Two uprights form the mast of a store robot, 180 mm apart between centres. Datum: the foot of the post.

It stands on a deck 6 mm thick and carries a head plate, 4 mm thick, 986 mm up; both have a 9 mm hole on the post's axis. On its front a rail for the moving screen is screwed with M4 every 60 mm, from 426 to 786 up. On its rear and outer sides hang plates, brackets and cover posts with M5 screws at some fifteen heights. Several of these, the rail among them, are set to a gauge at assembly, so they need adjustment up and down. Their seats lie 20 mm from the axis.

The worst push is 100 N backward on the screen, 664 mm above the foot, shared by both posts. Sixty a year.

So many fixings at adjustable heights call for a slot, not for holes. I take a stock 40 × 40 extrusion with a slot 8 in each face: every plate, rail and bracket clamps to a nut that slides, and nothing has to be drilled along the post. Its faces lie 20 mm from the axis, as the seats ask.

It is sawn to 986 mm. The profile's 6.8 mm core is the right size to tap M8, so each end gets a thread 20 mm deep, and one screw holds it to the deck and one to the head plate.

The push gives each post 50 N × 664 mm = 33 N m at the foot. The slotted section has a modulus of about 5.9 cm³, so the stress is about 6 MPa. Stiffness matters more than strength here. The foot's single screw is the soft place, so the side slots should also take a brace to the deck.

The model, in build123d:

```python
"""Mast post."""

import functools
from build123d import *

MAST_DECK_Z = 370
MAST_DECK_T = 6
MAST_Z = MAST_DECK_Z + MAST_DECK_T
MAST = 40
MAST_SLOT = 8.2
MAST_LIP = 4.3
MAST_FLOOR = 12.2
MAST_CORE = 6.8
MAST_THREAD = 20
MAST_FACE = MAST / 2
HEAD_PLATE_Z = 1362
UP = (0, 0, 1)
DOWN = (0, 0, -1)
LOW = (Align.CENTER, Align.CENTER, Align.MIN)


def facing(point, way):
    """The place at a point, with its z along a way."""
    return Location(Plane(point, x_dir=(0, 1, 0) if abs(way[0]) > 0.9 else (1, 0, 0), z_dir=way))


def grid(wide, high, x=0.0, y=0.0):
    """The corners of a rectangle, or its two ends if one size is nought."""
    return [(x + u, y + v) for u in sorted({-wide / 2, wide / 2}) for v in sorted({-high / 2, high / 2})]


def boss(d, long, way, points, mode=Mode.ADD):
    with Locations(*[facing(p, way) for p in points]):
        Cylinder(d / 2, long, align=LOW, mode=mode)


def bore(d, deep, way, points):
    boss(d, deep, way, points, Mode.SUBTRACT)


def mast_outline():
    """40 x 40 with a slot 8 in each face."""
    h, lip = MAST_FACE, MAST_FACE - MAST_LIP
    half = [(MAST_SLOT / 2, h), (MAST_SLOT / 2, lip), (10, lip), (10, 12.5), (5.3, h - MAST_FLOOR)]
    face = [(h, h - 1.5), (h - 1.5, h), *half, *[(-x, y) for x, y in half[::-1]]]
    return [(x * c - y * s, x * s + y * c) for c, s in ((1, 0), (0, 1), (-1, 0), (0, -1)) for x, y in face]


MAST_VOIDS = [[(x + u, y + v) for u, v in ((-2.5, -2.5), (2.5, -2.5), (2.5, 2.5), (-2.5, 2.5))] for x, y in grid(30, 30)]
MAST_LONG = HEAD_PLATE_Z - MAST_Z


@functools.cache
def make_mast_post():
    with BuildPart() as post:
        with BuildSketch():
            Polygon(*mast_outline(), align=None)
            for void in MAST_VOIDS:
                Polygon(*void, align=None, mode=Mode.SUBTRACT)
            Circle(MAST_CORE / 2, mode=Mode.SUBTRACT)
        extrude(amount=MAST_LONG)
        bore(8, MAST_THREAD, UP, [(0, 0, 0)])
        bore(8, MAST_THREAD, DOWN, [(0, 0, MAST_LONG)])
    return post.part


result = make_mast_post()
```
